Turning this part sets the temperature of a mixing valve by shifting a wax element, where 0.2 mm equals 1 K. It works in a brass sleeve: measured from a step in the sleeve, an M4 × 0.5 thread runs 8 mm inward and a 5.1 mm bore opens outward. At the factory setting the element's 3.2 mm stud must be held 4.3 mm inward of the step. From there the part goes 0.7 mm outward and 2.2 mm inward, where the step has to stop it. A hollow lock screw with a 3 mm hexagon hole presses on its outer end, 6.2 mm outward of the step, and the setting tool must pass through that hole. The stud pushes back with up to 170 N. The place is dry and reaches 82 °C. Yearly quantity: 4,000.

The fine thread sets the feel: 0.5 mm a turn is 2.5 K. I turn the screw from 303 stainless, so that the socket and the end on the stud keep their shape in use.

The threaded end is 6.5 mm long, including a relief 1.3 mm wide under the head. At the warmest position 3.2 mm of full thread is still engaged. The head is 4.8 mm across, to run in the 5.1 mm bore and land on the step, and 4 mm high, to meet the lock screw.

The tool has to pass a 3 mm hexagon, so the socket is 2.5 mm, whose key measures 2.9 mm over its corners. It is broached 2.2 mm deep over a 2.55 mm pilot hole drilled to 2.8 mm, which leaves room for the chips.

CAD program (OpenSCAD, mm):

```openscad
// Adjusting screw. Z points outward from the underside of the head, which is
// 2.2 mm outward of the sleeve's step at the factory setting.

$fn = 96;

ADJUSTER_D = 4;
ADJUSTER_L = 6.5;
ADJUSTER_RELIEF = [3.3, 1.3];
ADJUSTER_HEAD = [4.8, 4];
SOCKET_AF = 2.5;
SOCKET_DEEP = 2.2;
PILOT_D = 2.55;
PILOT_DEEP = 2.8;

chamfer = 0.4;
eps = 0.01;

module hexagon(flats, z0, z1) {
    translate([0, 0, z0])
        cylinder(r = flats / 2 / cos(30), h = z1 - z0, $fn = 6);
}

top = ADJUSTER_HEAD[1];

module screw() {
    difference() {
        rotate_extrude()
            polygon([
                [0, -ADJUSTER_L],
                [ADJUSTER_D / 2 - chamfer, -ADJUSTER_L],
                [ADJUSTER_D / 2, -ADJUSTER_L + chamfer],
                [ADJUSTER_D / 2, -ADJUSTER_RELIEF[1]],
                [ADJUSTER_RELIEF[0] / 2, -ADJUSTER_RELIEF[1]],
                [ADJUSTER_RELIEF[0] / 2, 0],
                [ADJUSTER_HEAD[0] / 2, 0],
                [ADJUSTER_HEAD[0] / 2, top],
                [0, top]
            ]);

        translate([0, 0, top - PILOT_DEEP])
            cylinder(d = PILOT_D, h = PILOT_DEEP + eps);

        hexagon(SOCKET_AF, top - SOCKET_DEEP, top + eps);
    }
}

screw();
```
